Background: the rear cover of a patrol robot is a thin ABS shell with no fixing points. This part joins it to the steel shelf below. x runs rearward, y sideways from the centreline, z up from the ground.

Requirements:
- Shelf: flat top at z = 446, 4.76 mm thick, with 5 mm holes at x = 196 and 250, y = ±96. Only its underside can be reached at assembly.
- Shell: its underside lies at about z = 470 at x = 186 and falls to 456 at x = 272; at y = ±106 it is nearly 6 mm lower. It has an opening out to y = ±44 and back to x = 256, which must stay clear above z = 452.
- A mast, 50.8 mm square, stands at x = 209. Shell and part slide onto it from behind.
- A hand may pull the shell up with 100 N at x = 334.
- Hot sun on the shell. 100 a year.

The upper face must follow a doubly curved shell and the lower one is flat, so printing suits it. ASA stands the heat and bonds to ABS. The part spans x = 186 to 272 and y = ±106, which gives a wide glue face on both sides of the opening and behind it.

Since only the shelf's underside is reachable, four heat-set M4 inserts face down, and the screws come up through the shelf. At the rear pair the part is about 9 mm thick, so a 7 mm insert hole still leaves about 2 mm under the shell. A 100 N pull at the tail loads that pair with 100 x 148 / 64 = 231 N, or 116 N each.

A slot 63 mm wide, open at the front, lets it slide round the mast with 6 mm each side and 5 mm behind. Within the shell's opening only a 6 mm floor remains.

The model, in build123d:

```python
"""Deck saddle. Glued under the shell (here the rear deck), flush with its opening (here the notch). Its four screws go up through the mast's shelf, and are reached from below."""

import math
from functools import cache
from build123d import *

WALL = 3  # formed panels
BOND = 0.1  # glue line
WAIST_Z, BROW_Z = 228, 400  # the two levels at which the flank is given
WAIST_BOW, BROW_BOW = (246, 50, 7600), (218.5, 90, 5400)  # half width, x of the widest place, twice the radius
TAIL_X, TAIL_CREASE_Z, TAIL_LEAN, TAIL_R = 358, 172, 0.23, 3500
RIDGE = ((-380, 391), (-305, 421), (-220, 447), (-120, 467), (0, 478), (105, 479), (162, 476), (268, 461), (345, 445))  # x, z
CROWN, CROWN_Y = 17, 200  # the deck falls so far at this half width
CHEEK_PROUD, SHOULDER_R = 1.5, 12
DECK_SEAM_X = 162
CHEEK_X = 100  # behind this the cheeks are flat
CHEEK_TAPER = 0.035
CHEEK_NOSE = (-288, 150)  # ahead of this x they curl in, with half this radius
LIP_X, LIP_BOW, LIP_FACE, LIP_UNDER = 334, 6, (5, 26), 38  # tail lip: tip, sweep in plan, rake and height of its face, angle of its underside
LIP_RADII = (8, 10, 4)
MAST_X = 209
MAST_NOTCH, NOTCH_R = (44, 256), 8  # in the rear deck: half width, end
SHELF_Z, TONGUE_T = 446, 6  # top of the mast's shelf; thickness of the floor left within the notch
SADDLE_SCREW = ((196, 250), 96)
INSERT_D, INSERT_L = 5, 6  # M4 heat-set insert
TUBE = 50.8
Z = Vector(0, 0, 1)
CUT = Mode.SUBTRACT


def segments(points, closed=True):
    """Lines (a, b) and arcs (a, b, middle, radius; + turns left) along corners given as (u, v) or (u, v, radius)."""
    spots, runs = [Vector(p[0], p[1]) for p in points], []
    for k, p in enumerate(points):
        here, radius = spots[k], p[2] if len(p) > 2 else 0
        if not radius or not closed and k in (0, len(points) - 1):
            runs.append((here, here))
            continue
        back, on = (spots[k - 1] - here).normalized(), (spots[(k + 1) % len(spots)] - here).normalized()
        half = math.acos(back.dot(on)) / 2
        middle = here + (back + on).normalized() * radius * (1 / math.sin(half) - 1)
        runs.append((here + back * radius / math.tan(half), here + on * radius / math.tan(half), middle, math.copysign(radius, on.cross(back).Z)))
    out = []
    for k, run in enumerate(runs):
        out += [run] * (len(run) > 2)
        after = runs[(k + 1) % len(runs)][0]
        if (closed or k < len(runs) - 1) and (after - run[1]).length > 1e-6:
            out.append((run[1], after))
    return out


def wire(points):
    return Wire([Edge.make_three_point_arc(s[0], s[2], s[1]) if len(s) > 2 else Edge.make_line(*s) for s in segments(points)])


def inset(points, by, least=0.6):
    """The outline moved inward (outward if negative), with its radii following."""
    spots = [Vector(p[0], p[1]) for p in points]
    hand = math.copysign(1, sum(a.cross(b).Z for a, b in zip(spots, spots[1:] + spots[:1])))
    out = []
    for k, p in enumerate(points):
        a, b = (spots[k] - spots[k - 1]).normalized(), (spots[(k + 1) % len(spots)] - spots[k]).normalized()
        q = spots[k] + Z.cross(a + b) * hand * by / (1 + a.dot(b))
        radius = max(p[2] - by * hand * math.copysign(1, a.cross(b).Z), least) if len(p) > 2 and p[2] else 0
        out.append((q.X, q.Y, radius))
    return out


def oblong(length, width, radius=0, at=(0, 0), turn=0):
    corners = [Vector(u * length / 2, v * width / 2).rotate(Axis.Z, turn) for u, v in ((-1, -1), (1, -1), (1, 1), (-1, 1))]
    return [(at[0] + c.X, at[1] + c.Y, radius) for c in corners]


def prism(points, start, end, plane=Plane.XY):
    return Solid.extrude(plane.offset(start) * Face(wire(points)), plane.z_dir * (end - start))


def block(xs, ys, zs):
    return Solid.make_box(*(abs(b - a) for a, b in (xs, ys, zs)), Plane((min(xs), min(ys), min(zs))))


def rod(d, at, way, length):
    return Solid.make_cylinder(d / 2, length, Plane(at, z_dir=way))


def grid(us, vs):
    return [(u, v) for u in us for v in vs]


def pair(value):
    return -value, value


def through(rows, x):
    """The value at x on a smooth curve through (x, value) rows."""
    k = max(0, min(len(rows) - 2, sum(r[0] <= x for r in rows) - 1))
    slope = lambda i: (rows[min(i + 1, len(rows) - 1)][1] - rows[max(i - 1, 0)][1]) / (rows[min(i + 1, len(rows) - 1)][0] - rows[max(i - 1, 0)][0])
    (x0, a), (x1, b) = rows[k], rows[k + 1]
    t, h = (x - x0) / (x1 - x0), x1 - x0
    return (1 + 2 * t) * (1 - t) ** 2 * a + t * (1 - t) ** 2 * h * slope(k) + t * t * (3 - 2 * t) * b + t * t * (t - 1) * h * slope(k + 1)


def steps(a, b, count):
    return [a + (b - a) * k / count for k in range(count + 1)]


def flank_y(x, z):
    low, high = (half - (x - widest) ** 2 / bow for half, widest, bow in (WAIST_BOW, BROW_BOW))
    return low + (high - low) * (z - WAIST_Z) / (BROW_Z - WAIST_Z)


def tail_x(y, z):
    return TAIL_X - y * y / (2 * TAIL_R) - TAIL_LEAN * (z - TAIL_CREASE_Z)


def deck_z(x, y):
    return through(RIDGE, x) - CROWN * (y / CROWN_Y) ** 2


def cheek_y(x, z):
    return flank_y(min(x, CHEEK_X), z) + CHEEK_PROUD - CHEEK_TAPER * max(x - CHEEK_X, 0) - min(x - CHEEK_NOSE[0], 0) ** 2 / CHEEK_NOSE[1]


def rear_deck_section(share, tuck, depth):
    """The rear deck seen from the side, at a share of its half width; tuck draws the outline in, round the shoulder."""
    y = min(abs(share) * 212, CROWN_Y + 5)
    tip = LIP_X - LIP_BOW * (y / CROWN_Y) ** 2
    brow = (tip, deck_z(tip, y))
    chin = (tip - LIP_FACE[0], brow[1] - LIP_FACE[1] + 4 * (y / CROWN_Y) ** 2)
    slope = math.tan(math.radians(LIP_UNDER))
    run = (chin[0] - tail_x(y, chin[1])) / (1 + TAIL_LEAN * slope)
    side = [(90, 290), (tail_x(y, 290), 290), (chin[0] - run, chin[1] - run * slope, LIP_RADII[2]), (*chin, LIP_RADII[1]), (*brow, LIP_RADII[0]), (185, deck_z(185, y) + 2, 900), (90, deck_z(90, y) + 1)]
    margin = SHOULDER_R - math.sqrt(max((SHOULDER_R - depth) ** 2 - (SHOULDER_R - depth - tuck) ** 2, 0)) if tuck else SHOULDER_R
    lay = lambda p: Vector(p.X, share * (cheek_y(CHEEK_X, p.Y) - CHEEK_TAPER * (p.X - CHEEK_X) - margin), p.Y)
    curve = lambda s: Edge.make_spline([lay(p) for p in Edge.make_three_point_arc(s[0], s[2], s[1]).positions(steps(0, 1, 6))])
    return Wire([curve(s) if len(s) > 2 else Edge.make_line(*map(lay, s)) for s in segments(inset(side, depth + tuck, least=1))])


@cache
def rear_deck_body(depth):
    tucks = [(SHOULDER_R - depth) * (1 - math.cos(math.radians(a))) for a in steps(0, 72, 4)]
    runs = [[(share, 0) for share in steps(-1, 1, 6)], [(-1, t) for t in tucks], [(1, t) for t in tucks]]
    with BuildPart() as part:
        add([Solid.make_loft([rear_deck_section(share, tuck, depth) for share, tuck in run]) for run in runs], clean=False)
    return part.part


NOTCH = oblong(2 * (MAST_NOTCH[1] - DECK_SEAM_X), 2 * MAST_NOTCH[0], NOTCH_R, (DECK_SEAM_X, 0))
SADDLE_SCREWS = grid(SADDLE_SCREW[0], pair(SADDLE_SCREW[1]))

with BuildPart() as saddle:
    add(block((186, MAST_NOTCH[1] + 16), pair(SADDLE_SCREW[1] + 10), (SHELF_Z, 490)) & rear_deck_body(WALL + BOND))
    add(prism(NOTCH, SHELF_Z + TONGUE_T, 500), mode=CUT)
    add(prism(oblong(2 * TUBE + 18, TUBE + 12, 6, (MAST_X - TUBE / 2 - 4, 0)), SHELF_Z, 500), mode=CUT)
    add([rod(INSERT_D, (*at, SHELF_Z), Z, INSERT_L + 1) for at in SADDLE_SCREWS], mode=CUT)

result = saddle.part
```
